- Guides one of the two rods of a sprung bumper on an indoor vehicle.
- Datum: x = 0 is the outer face of the plate that ties the rods' inner ends, with the bumper out. That plate rests against the guide's inner bush.
- Rod: 10 mm, along x. Stroke 50 mm inward.
- Bushes: bore 10, outside 12, 7 long, with a 1 mm flange 18 across.
- Two steel walls to be joined by it: x = 24 to 28 and x = 81 to 84.
- A coil spring with 19.2 mm inside diameter surrounds it beyond x = 84.
- At full stroke the bumper bar's back comes to x = 110.
- Worst load: 192 N on the bar, 198 mm to one side of the middle between both rods. The rods must not jam; bush friction is about 0.1.
- 1,200 a year.

Jamming decides the length. A push of F at 198 mm is held by both rods, each on two bushes about 102 mm apart, so each bush carries 0.97 F. Four bushes at a friction of 0.1 resist with 0.4 F, and the bar still slides. At 192 N a bush carries 186 N, light work for it.

The tube is therefore 107 mm long, nearly all the room there is. With both flanges it ends 1 mm short of the bar at full stroke.

It is S235 tube, 16 mm outside with a 2.5 mm wall, sawn and faced on a lathe. This steel welds readily to both walls, and the tube then ties them together. It also passes inside the spring.

Each end has a 12 mm seat, 10 mm deep, with a lead-in chamfer for the bush. The seats are reamed after welding, since the heat would pull them out of round. The 11 mm bore between them clears the rod.

The part in build123d (millimetres):

```python
"""Guide tube. It lies along z here, which is the brief's x; z = 0 is its inner end, at the brief's x = 1."""

from build123d import *

ROD_D = 10
TUBE_D, TUBE_WALL, TUBE_L, TUBE_SEAT = 16, 2.5, 107, 10  # guides so long that a push on the bar's end doesn't jam it


def outline(*corners):
    """A face through corners (x, y) or (x, y, radius)."""
    face = Face(Wire.make_polygon([c[:2] for c in corners]))
    for c in corners:
        if len(c) > 2 and c[2]:
            face = face.fillet_2d(c[2], [face.vertices().sort_by_distance((*c[:2], 0))[0]])
    return face if face.normal_at().Z > 0 else -face


def turned(*corners):
    """A half section (radius, z), standing in the XZ plane."""
    return Plane.XZ * outline(*corners)


r, bore, seat = TUBE_D / 2, TUBE_D / 2 - TUBE_WALL, ROD_D / 2 + 1
half = [(bore, TUBE_SEAT + 0.3), (seat, TUBE_SEAT), (seat, 0.4), (seat + 0.4, 0), (r, 0)]
with BuildPart() as tube:  # a bush sits in each end; it also ties the two steel walls together
    revolve(turned(*half, *[(x, TUBE_L - z) for x, z in half[::-1]]), Axis.Z)

result = tube.part
```
